This housing joins the elbow of a 150 kg robot to its rolling forearm. X is the roll axis, forward; the elbow axis runs along Y, 195 mm below the origin. The forearm tube's taper roller bearings are 180 x 32 mm, inner shoulder at X = 110, and 140 x 25 mm, shoulder at X = −163. At standstill they bring 12 kN down and 9 kN up. A 180 x 13 mm seal sits before the front one. The elbow reducer mounts at Y = −108: 253 mm spigot, twenty M12 on 274 mm. Its motor mounts at Y = 30: 130 mm pilot, four M10 on 185 mm. Peak torque is 9,300 N m. A 42 mm stop pin, 60 mm deep on the reducer's side, 138 mm behind and 97 below the elbow axis, takes 56 kN. A gear case fits at X = −170: 160 mm register, eight M8 on 184 mm. A cable clamp and hose bracket stand 110 mm above X. The two drives' oils stay apart. 400 a year.

Two crossing cylinders with closed oil rooms are a foundry's shape, so I cast the housing in ductile iron with two cores, one for each room. Iron also keeps the bearing seats stiff, and when warm it grows almost like the steel bearings, which aluminium would not.

The barrel is 208 mm across with 11 mm walls. At the nose it grows to 212 mm, which leaves 16 mm round the front bearing. One bore, 50 mm deep, takes both that bearing and its seal. Behind the bearings the shoulders open to 168 and 131 mm, clear of the cages.

At the rear a 15 mm spigot carries the gear case's register outside and the small bearing inside, with 10 mm of iron between them.

The drum below is 388 mm across, enough for the reducer's screw circle. The stop pin gets a drafted boss, 84 mm across at the mouth. That leaves 21 mm of iron round the socket where the blow levers.

Raised pads for motor, bracket and clamp keep milling to small faces.

To hold its oil, the drum's core stands back from two cuts. With a plain round core, the room milled for the 276 mm gear case, 284 mm across behind X = −170, would open a hole of about 55 x 14 mm into the drum, and facing the nose at X = 160 would open a slit of about 12 x 1 mm. So the core ends at X = −160 wherever it lies within 152 mm of the roll axis, and at X = 150 wherever it lies within 118 mm, which leaves 10 mm of iron at both cuts.

CAD program (build123d, mm):

```python
"""Arm housing."""

import functools
import math
from collections import namedtuple
from build123d import *

Cut = namedtuple("Cut", "kind plane points d depth thread pitch", defaults=(0, 0))
Gear = namedtuple("Gear", "module teeth shift z0 z1 thinned", defaults=(0.03,))
Ring = namedtuple("Ring", "bore outside width")
Pin = namedtuple("Pin", "d length sunk")
Motor = namedtuple("Motor", "side length flange corner pilot circle screw shaft reach bore kg rating")
Reducer = namedtuple("Reducer", "flange thick body spigot carrier length case_circle case_count case_screw out_circle out_count out_screw centre ratio kg name nose", defaults=(14,))
X, Y, Z = Vector(1, 0, 0), Vector(0, 1, 0), Vector(0, 0, 1)
CENTRE = [(0, 0)]
PITCH = {3: 0.5, 4: 0.7, 5: 0.8, 6: 1, 8: 1.25, 10: 1.5, 12: 1.75, 16: 2, 20: 2.5, 24: 3}
FINE = 1.5
CLEAR = {3: 3.4, 4: 4.5, 5: 5.5, 6: 6.6, 8: 9, 10: 11, 12: 13.5, 16: 17.5, 20: 21, 24: 28}
DRILL_POINT, JIG_POINT = 140, 118


def facing(origin, out, x_dir=None):
    """The plane of a face; out points away from the metal."""
    return Plane(origin, x_dir or (Y if abs(Vector(out).X) > 0.9 else X), out)


def polar(radius, angle):
    return radius * math.cos(math.radians(angle)), radius * math.sin(math.radians(angle))


def circle_of(diameter, count, start=0):
    return [polar(diameter / 2, start + k * 360 / count) for k in range(count)]


def grid(wide, high, x=0, y=0):
    return [(x + i * wide / 2, y + j * high / 2) for i, j in ((-1, -1), (1, -1), (1, 1), (-1, 1))]


def oblong(x0, x1, y0, y1, radius=0):
    return [(x0, y0, radius), (x1, y0, radius), (x1, y1, radius), (x0, y1, radius)]


def drilled(plane, points, d, depth):
    return Cut("drill", plane, points, d, depth)


def reamed(plane, points, d, depth):
    return Cut("ream", plane, points, d, depth)


def sunk(plane, points, d, depth):
    """Flat-bottomed: a counterbore or a spot face."""
    return Cut("sink", plane, points, d, depth)


def tapped(plane, points, d, thread, pitch=0, depth=0):
    pitch = pitch or PITCH[d]
    return Cut("tap", plane, points, d, depth or thread + 2 * pitch, thread, pitch)


def seat(plane, d, depth, at=(0, 0)):
    """A fitting bore with a lead-in."""
    return Cut("seat", plane, [at], d, depth)


def zero_mark(plane, at=(0, 0)):
    """Both links of an axis have this hole. At zero, gauge pins in the two lie in one plane with the axis;
    that tells the motor's turn, and its resolver gives the rest"""
    return Cut("gauge", plane, [at], 6, 6)


def eye_thread(plane):
    """For the eye bolt that the link is lifted by"""
    return tapped(plane, CENTRE, 16, 28)


def radial(radius, angle, height):
    """The plane that touches a cylinder about Z."""
    return facing((*polar(radius, angle), height), X.rotate(Axis.Z, angle), Z)


def set_screw_hole(socket, pin, angle, wall):
    """Leads through that much wall to the middle of a stop pin's socket."""
    side = Plane(socket.plane.location * Pos(*socket.points[0]) * radial(pin.d / 2 + wall, angle, -pin.sunk / 2).location)
    return tapped(side, CENTRE, SET_SCREW[0], wall + THREAD_PAST)


def centres(a, b):
    return a.module * (a.teeth + b.teeth) / 2


ELBOW_OFFSET = 195
RANGE = {"swing": (-170, 170), "shoulder": (-65, 140), "elbow": (-180, 70), "roll": (-300, 300), "bend": (-130, 130), "turn": (-300, 300)}
STOCK = 4
DRAFT = 2
LEAD = 0.8  # lead-in chamfer
TIGHT = 0.03
N7 = 0.02
MILLED_PLAY = 0.1  # off a spigot whose bore is too large for the boring head
G8 = 0.06
THREAD_PAST = 5  # of a tap beyond a through hole
MOTORS = {
    "Swing": Motor(160, 260, 16, 210, 130, 185, 10, 36, 30, 22, 23, "7.5 kW at 3000 rpm, 24 N m, peak 65 N m, 14 A"),
    "Shoulder": Motor(190, 330, 19, 250, 150, 220, 12, 40, 30, 22, 39, "17 kW at 3750 rpm, 43 N m, peak 130 N m, 28 A"),
    "Elbow": Motor(160, 260, 16, 210, 130, 185, 10, 36, 30, 22, 23, "7.5 kW at 3000 rpm, 24 N m, peak 65 N m, 14 A"),
    "Roll": Motor(130, 235, 16, 168, 110, 145, 8, 30, 30, 18, 14, "3 kW at 1500 rpm, 19 N m, peak 46 N m, 6 A"),
    "Bend": Motor(100, 240, 10, 132, 80, 115, 6, 24, 20, 14, 8.5, "2.5 kW at 3000 rpm, 8 N m, peak 20 N m, 5.5 A"),
    "Turn": Motor(100, 195, 10, 132, 80, 115, 6, 24, 8, 14, 6, "1.7 kW at 3400 rpm, 4.9 N m, peak 15 N m, 3.5 A"),
}
MOTOR_PILOT = 7
REDUCERS = {
    "Swing": Reducer(440, 28, 380, 15, 340, 100, 414, 16, 12, 280, 12, 16, 138, 35.6, 74, "hollow cycloidal reducer, size 320C, 3136 N m"),
    "Shoulder": Reducer(440, 40, 390, 25, 310, 171, 415, 24, 12, 250, 20, 16, 42, 248, 157, "cycloidal reducer, size 900N, 9000 N m", nose=48),
    "Elbow": Reducer(295, 30, 253, 22, 220, 98, 274, 20, 12, 180, 16, 16, 38, 185, 42, "cycloidal reducer, size 380N, 3724 N m"),
    "Turn": Reducer(159, 22, 133, 4, 112, 69, 146, 12, 6, 80, 10, 10, 26, 105, 6.3, "cycloidal reducer, size 42N, 412 N m"),
}
BEARINGS = {"32926": Ring(130, 180, 32), "32920": Ring(100, 140, 25), "32916": Ring(80, 110, 20), "32004": Ring(20, 42, 15), "NJ204": Ring(20, 47, 14), "61824": Ring(120, 150, 16)}
FRONT_BEARING, REAR_BEARING, TILT_BEARING, BEVEL_BEARING, LAY_BEARING, CENTRE_BEARING = BEARINGS.values()
SET_SCREW = (12, 20)
OIL_PLUG = 14
ROOT = 34
CORES = 19
TRUNK = 28
BRANCH = 18
HOSE = 16
CLAMPS = {ROOT: (52, 71, 58), TRUNK: (40, 59, 42), CORES: (33, 50, 36)} | dict.fromkeys((BRANCH, HOSE), (26, 42, 33))


def clamp_screws(bore):
    return grid(0, CLAMPS[bore][0])[1:3]


ROLL_PINION = Gear(1.5, 14, 0.4, 5, 25, 0.06)
LAY_WHEEL, LAY_PINION = Gear(1.5, 105, -0.4, 57, 75, 0.06), Gear(3, 13, 0.4, 18, 56, 0.01)
ROLL_WHEEL = Gear(3, 78, -0.4, 26, 62, 0.01)
SHORT_PIN = Pin(42, 87, 60)
SHORT_BOSS = 90
ELBOW_STOP = 169
ZERO_AT = {"Shoulder": (-28, 216), "Elbow": (0, -168)}  # forward and up from the axis


def motor_screws(name):
    return circle_of(MOTORS[name].circle, 4, 45)


def case_screws(name):
    unit = REDUCERS[name]
    if name == "Turn":  # three on each side, clear of the motor's corners
        return [polar(unit.case_circle / 2, a + b) for a in range(0, 360, 90) for b in (-20, 0, 20)]
    return circle_of(unit.case_circle, unit.case_count, 180 / unit.case_count)


BARREL_RADIUS, NOSE_RADIUS, NOSE, BARREL_END, SPIGOT_END, BARREL_SPIGOT = 104, 106, 160, -170, -185, 160
BARREL = [(0, SPIGOT_END - STOCK), (84, SPIGOT_END - STOCK), (84, BARREL_END - STOCK), (BARREL_RADIUS, BARREL_END - STOCK), (BARREL_RADIUS, 70, 60), (NOSE_RADIUS, 90, 60), (NOSE_RADIUS, NOSE + STOCK, 10), (0, NOSE + STOCK)]
FRONT_SEAT, REAR_SEAT = 110, -163  # the shoulders of the tube's bearings
FRONT_ABUTMENT, REAR_ABUTMENT = 168, 131  # their bores clear the cages of the 32926 and the 32920
BARREL_ROOM = [(0, -200), (REAR_ABUTMENT / 2, -200), (REAR_ABUTMENT / 2, -157, 3), (54, -157), (54, -148, 4), (93, -140, 10), (93, 85, 10),
               (FRONT_ABUTMENT / 2, 98, 4), (FRONT_ABUTMENT / 2, FRONT_SEAT + STOCK), (86, FRONT_SEAT + STOCK), (86, 175), (0, 175)]
DRUM_RADIUS, DRUM_FAR, DRUM_NEAR, ELBOW_PAD = 194, -108, 18, 30
DRUM = [(0, DRUM_FAR - STOCK), (DRUM_RADIUS - 4, DRUM_FAR - STOCK), (DRUM_RADIUS, 0), (DRUM_RADIUS - 1, DRUM_NEAR, 14), (0, DRUM_NEAR)]
DRUM_ROOM = [(0, -125), (122, -125), (122, -76, 4), (152, -76, 4), (156, -96, 5), (180, -96, 8), (183, 6, 10), (36, 6, 3), (36, 15), (61, 15, 3), (61, 45), (0, 45)]
HOUSING_FRONT, HOUSING_REAR = facing((NOSE, 0, 0), X), facing((BARREL_END, 0, 0), -X, -Y)
HOUSING_FAR, HOUSING_NEAR = facing((0, DRUM_FAR, -ELBOW_OFFSET), -Y), facing((0, ELBOW_PAD, -ELBOW_OFFSET), Y)
TOP_PAD, HOSE_PAD, NOSE_PAD = 110, (-140, 82, -14, 66), (96, 156, -40, 40)
HOSE_FOOT, NOSE_CLAMP = facing((-50, 22, TOP_PAD), Z), facing((126, 0, TOP_PAD), Z, Y.rotate(Axis.Z, 20))
ELBOW_PIN_ANGLE = 270 + sum(RANGE["elbow"]) / 2
ELBOW_PIN = polar(ELBOW_STOP, ELBOW_PIN_ANGLE)
CASE_SCREWS, CASE_DOWEL = circle_of(184, 8, 10), [polar(92, 212.5)]
HOUSING_CUTS = {
    "elbow case": seat(HOUSING_FAR, REDUCERS["Elbow"].body + G8, 24),
    "elbow screws": tapped(HOUSING_FAR, case_screws("Elbow"), 12, 23),
    "pin": seat(HOUSING_FAR, SHORT_PIN.d, SHORT_PIN.sunk, ELBOW_PIN),
    "motor": seat(HOUSING_NEAR, MOTORS["Elbow"].pilot, MOTOR_PILOT + 1),
    "drains": drilled(HOUSING_NEAR.offset(-15), circle_of(96, 12), CLEAR[6], 10),
    "motor screws": tapped(HOUSING_NEAR, motor_screws("Elbow"), 10, 17),
    "oil faces": sunk(HOUSING_NEAR.offset(DRUM_NEAR - ELBOW_PAD), [(-150, 0), (40, 150)], 26, 1),
    "oil": tapped(HOUSING_NEAR.offset(DRUM_NEAR - ELBOW_PAD - 1), [(-150, 0), (40, 150)], OIL_PLUG, 15, FINE),
    "front bearing": seat(HOUSING_FRONT, FRONT_BEARING.outside - N7, NOSE - FRONT_SEAT),
    "rear bearing": seat(HOUSING_REAR.offset(BARREL_END - SPIGOT_END), REAR_BEARING.outside - N7, REAR_SEAT - SPIGOT_END),
    "gear case": tapped(HOUSING_REAR, CASE_SCREWS, 8, 16),
    "dowel": reamed(HOUSING_REAR, CASE_DOWEL, 6 - TIGHT, 10),
    "hose bracket": tapped(HOSE_FOOT, grid(150, 0)[:2], 8, 11),
    "clamp": tapped(NOSE_CLAMP, clamp_screws(TRUNK), 6, 11),
    "eye": eye_thread(facing((60, 46, TOP_PAD), Z)),
    "elbow zero": zero_mark(HOUSING_FAR, ZERO_AT["Elbow"]),
    "roll zero": zero_mark(facing((NOSE - 14, -NOSE_RADIUS, 0), -Y)),
}
HOUSING_CUTS["set screw"] = set_screw_hole(HOUSING_CUTS["pin"], SHORT_PIN, ELBOW_PIN_ANGLE, 22)
ROLL_MOTOR_OUT, ROLL_MOTOR_ANGLE = 174, 50
ROLL_STAGES = centres(ROLL_PINION, LAY_WHEEL), centres(LAY_PINION, ROLL_WHEEL)
ROLL_LAY_ANGLE = ROLL_MOTOR_ANGLE + math.degrees(math.acos((ROLL_STAGES[1] ** 2 + ROLL_MOTOR_OUT ** 2 - ROLL_STAGES[0] ** 2) / (2 * ROLL_STAGES[1] * ROLL_MOTOR_OUT)))
ROLL_MOTOR_AT, ROLL_LAY_AT = polar(ROLL_MOTOR_OUT, ROLL_MOTOR_ANGLE), polar(ROLL_STAGES[1], ROLL_LAY_ANGLE)
GEAR_CASE = [(0, 0, 138), (*ROLL_MOTOR_AT, 86), (*ROLL_LAY_AT, 99)]
CASE_ROOM = GEAR_CASE[0][2] + 4


def outline(points, plane=Plane.XY):
    """A polygon; a third number rounds that corner."""
    with BuildSketch(plane) as sketch:
        Polygon(*[p[:2] for p in points], align=None)
        for x, y, *radius in points:
            if any(radius):
                fillet(sketch.vertices().sort_by_distance((x, y))[0], radius[0])
    return sketch.sketch


def disc(diameter, plane=Plane.XY, points=CENTRE):
    with BuildSketch(plane) as sketch:
        with Locations(*points):
            Circle(diameter / 2)
    return sketch.sketch


def spun(profile, plane=Plane.XY):
    """A body of revolution from (radius, height) about the plane's normal."""
    with BuildPart() as body:
        revolve(outline(profile, Plane(plane.origin, plane.x_dir, -plane.y_dir)), Axis(plane.origin, plane.z_dir))
    return body.part


def boss(sketch, height, edge=0, draft=DRAFT):
    """A drafted extrusion with its far edge rounded."""
    with BuildPart() as body:
        extrude(sketch, height, taper=draft)
        if edge:
            fillet(body.edges().group_by(Axis((0, 0, 0), sketch.faces()[0].normal_at()))[-1], edge)
    return body.part


def blend(casting, bodies, radius):
    """Adds bodies to the casting that is being built, with a fillet where they meet it."""
    add(bodies)
    fillet(casting.edges(Select.NEW), radius)


def each_cut(cuts):
    return [cut for entry in cuts.values() for cut in (entry if isinstance(entry, list) else [entry])]


def pilot_drill(cut):
    """Diameter and depth of the drill that opens a hole."""
    return {"tap": (round(cut.d - cut.pitch + 0.01, 1), cut.depth), "ream": (round(cut.d - 0.2, 1), cut.depth + 1), "gauge": (cut.d - 0.2, cut.depth)}.get(cut.kind, (cut.d, cut.depth))


def machine(cuts):
    """Cuts bores and holes out of the piece that is being built."""
    tools = []
    for cut in each_cut(cuts):
        r, (drill, deep) = cut.d / 2, pilot_drill(cut)
        point = [(drill / 2, -deep), (0, -deep - drill / 2 / math.tan(math.radians(DRILL_POINT / 2)))]
        wall = {
            "drill": [(r, 0), *point],
            "tap": [(r, 0), (r, -cut.thread), (drill / 2, -cut.thread), *point],
            "ream": [(r, 0), (r, -cut.depth), (drill / 2, -cut.depth), *point],
            **dict.fromkeys(("jig", "gauge"), [(r, 0), (r, -deep), (0, -deep - r / math.tan(math.radians(JIG_POINT / 2)))]),
            "seat": [(r + LEAD, 0), (r, -LEAD), (r, -cut.depth), (0, -cut.depth)],
        }.get(cut.kind, [(r, 0), (r, -cut.depth), (0, -cut.depth)])
        tool = spun([(0, 0.5), (wall[0][0], 0.5), *wall])
        tools += [cut.plane.location * Pos(x, y) * tool for x, y in cut.points]
    add(tools, mode=Mode.SUBTRACT)


def face_off(plane, wide=2000, high=2000):
    """Takes the casting's allowance off a face of the piece that is being built."""
    extrude(outline(grid(wide, high), plane), 2 * STOCK, mode=Mode.SUBTRACT)


def rounded(size, radius, plane=Plane.XY, at=(0, 0)):
    return outline([(*p, radius) for p in grid(*size, *at)], plane)


FOREARM_AXIS, ELBOW_AXIS = facing((0, 0, 0), X, -Z), facing((0, 0, -ELBOW_OFFSET), Y, Z)


@functools.cache
def housing_skin():
    side = MOTORS["Elbow"].side + 4
    with BuildPart() as skin:
        add(spun(BARREL, FOREARM_AXIS))
        blend(skin, spun(DRUM, ELBOW_AXIS), 8)
        add(boss(rounded((side, side), 28, ELBOW_AXIS.offset(DRUM_NEAR - 2)), ELBOW_PAD + STOCK - DRUM_NEAR + 2))
        add(boss(disc(SHORT_BOSS, HOUSING_FAR.offset(DRUM_FAR), [ELBOW_PIN]), STOCK - DRUM_FAR, draft=1.5))
        for x0, x1, far, near in (HOSE_PAD, NOSE_PAD):
            top = TOP_PAD + STOCK + 1
            add(boss(outline(oblong(x0, x1, 70, top), facing((0, 0, 0), -Y)), -far, draft=1.5))
            add(boss(outline(oblong(x0, x1, -top, -70), facing((0, 0, 0), Y)), near, draft=1.5))
    return skin.part


@functools.cache
def housing_rooms():
    """The oil rooms of barrel and elbow drum"""
    with BuildPart() as barrel:
        add(spun(BARREL_ROOM, FOREARM_AXIS))
        add(spun([(0, -120), (156, -120), (152, -72, 8), (0, -72)], ELBOW_AXIS), mode=Mode.SUBTRACT)
        extrude(disc(32, HOUSING_CUTS["eye"].plane), -42, mode=Mode.SUBTRACT)
    with BuildPart() as drum:
        add(spun(DRUM_ROOM, ELBOW_AXIS))
        extrude(outline(oblong(-96, 60, -BARREL_RADIUS + 1, 60, 50), Plane.YZ), 250, both=True, mode=Mode.SUBTRACT)
        # 10 of iron stays behind the room milled for the gear case, and behind the faced nose
        extrude(disc(2 * CASE_ROOM + 20, HOUSING_REAR.offset(-10)), 40, mode=Mode.SUBTRACT)
        extrude(disc(2 * NOSE_RADIUS + 24, HOUSING_FRONT.offset(-10)), 40, mode=Mode.SUBTRACT)
        extrude(disc(SHORT_BOSS - 10, HOUSING_FAR, [ELBOW_PIN]), -SHORT_PIN.sunk - 10, mode=Mode.SUBTRACT)
        extrude(disc(2 * DRUM_ROOM[1][0], HOUSING_FAR), -20)
    return barrel.part, drum.part


def spigot(plane, diameter, length):
    """Turns the end of the piece that is being built down to a spigot that stands on the plane."""
    r = (diameter - MILLED_PLAY) / 2
    add(spun([(r, 0), (r + 40, 0), (r + 40, length + 10), (0, length + 10), (0, length), (r - LEAD, length), (r, length - LEAD)], plane), mode=Mode.SUBTRACT)


with BuildPart() as housing:
    add(housing_skin())
    add(housing_rooms(), mode=Mode.SUBTRACT)
    face_off(HOUSING_FAR)
    face_off(HOUSING_NEAR, 170, 170)
    face_off(HOSE_FOOT)
    extrude(disc(2 * NOSE_RADIUS + 4, HOUSING_FRONT), 40, mode=Mode.SUBTRACT)
    spigot(HOUSING_REAR, BARREL_SPIGOT, BARREL_END - SPIGOT_END)
    add(spun(oblong(100, CASE_ROOM, 0, 40), HOUSING_REAR), mode=Mode.SUBTRACT)
    machine(HOUSING_CUTS)

result = housing.part
```
